At each end of the gantry's undriven guide axis there's a block that stops the carriage and holds up the cover. Design one block for both ends: 400 a year.

Coordinates: x from the centreline, y inward from the end of the base, z up from its underside. The block stands on two ledges at z 30, with M5 threads at x ±36, y 14. Between the ledges is a channel, x ±24, down to z 4. The rails begin at y 22 at one end of the axis and y 72 at the other. The cover's underside is at z 84.5, with M4 screws at x ±21, y 10; its ribs hang down to z 71 from x ±31 outward. The end cap needs M4 at x ±16, z 79.5.

Two bumpers with M4 studs go on the inner side at x ±10, z 74. They are 20 long and their tips must lie at y 40 at one end; at the other, 40 mm standoffs carry them to y 80. For a full-speed crash, allow 4.7 kN on the pair, as on the driven axis.

The crash decides this part. 4.7 kN at z 74 acts 44 mm above the ledges and tips the block about its outer edge, 14 mm from the screws: 4,700 × 44 / 14 / 2 = 7.4 kN in each M5. That calls for class 12.9 screws and a solid block, milled from 6061-T6 and anodised.

The bumpers fix the depth at 20 mm, which also leaves 2 mm to the rails where they come closest. The post is 60 mm wide, 1 mm inside each cover rib. Where it meets the feet, bending is 4,700 × 32 / 4,000 mm³ = 38 MPa. The feet are 12 mm thick; the screw pull 6 mm outside the post bends them to about 92 MPa, a third of yield.

A tongue reaches down into the channel to z 19, with 2 mm free on each side. Cover, cap and bumper threads are tapped straight into the block. No screw runs through this axis, so there is no bore.

CAD program (OpenSCAD, mm):

```openscad
// Guide end block. Here y runs outward, with 0 at the end of the base: the brief's y 14 is y -14.

$fn = 96;

seat = 30;
top = 87;
axis_x = 0;
rail_x = 36;
ear = 44;
ear_top = 42;
post = 30;
tongue = 22;
keel = 19;
cover_screw = [21, 10];  // x, and y in from the end
bumpers = [10, 74];
COVER_WALL = 2.5;
END_BLOCK = 20;
END_SCREW = 14;
GUIDE_CAP_HIGH = [16, 79.5];

PITCH = 0.7;      // M4
TAP_DRILL = 3.3;  // M4
CLEARANCE = 5.5;  // M5
RUN_OUT = 3;      // pitches drilled past a blind thread
eps = 0.2;

block_top = top - COVER_WALL;

// A blind M4 thread, down from the origin
module tapped(depth) {
    drilled = depth + RUN_OUT * PITCH;
    translate([0, 0, -depth]) cylinder(d = 4, h = depth + eps);
    translate([0, 0, -drilled]) cylinder(d = TAP_DRILL, h = drilled);
}

module block_section() {
    half = [[tongue, keel], [tongue, seat], [ear, seat], [ear, ear_top], [post, ear_top], [post, block_top]];
    polygon(concat(half, [for (i = [len(half) - 1 : -1 : 0]) [-half[i][0], half[i][1]]]));
}

difference() {
    rotate([90, 0, 0]) linear_extrude(END_BLOCK) block_section();

    for (k = [-1, 1]) {
        // foot
        translate([k * rail_x, -END_SCREW, seat - eps])
            cylinder(d = CLEARANCE, h = ear_top - seat + 2 * eps);
        // cover
        translate([k * cover_screw[0], -cover_screw[1], block_top])
            tapped(7);
        // cap
        translate([k * GUIDE_CAP_HIGH[0], 0, GUIDE_CAP_HIGH[1]])
            rotate([-90, 0, 0]) tapped(6.5);
        // bumper
        translate([k * bumpers[0], -END_BLOCK, bumpers[1]])
            rotate([90, 0, 0]) tapped(8.5);
    }
}
```
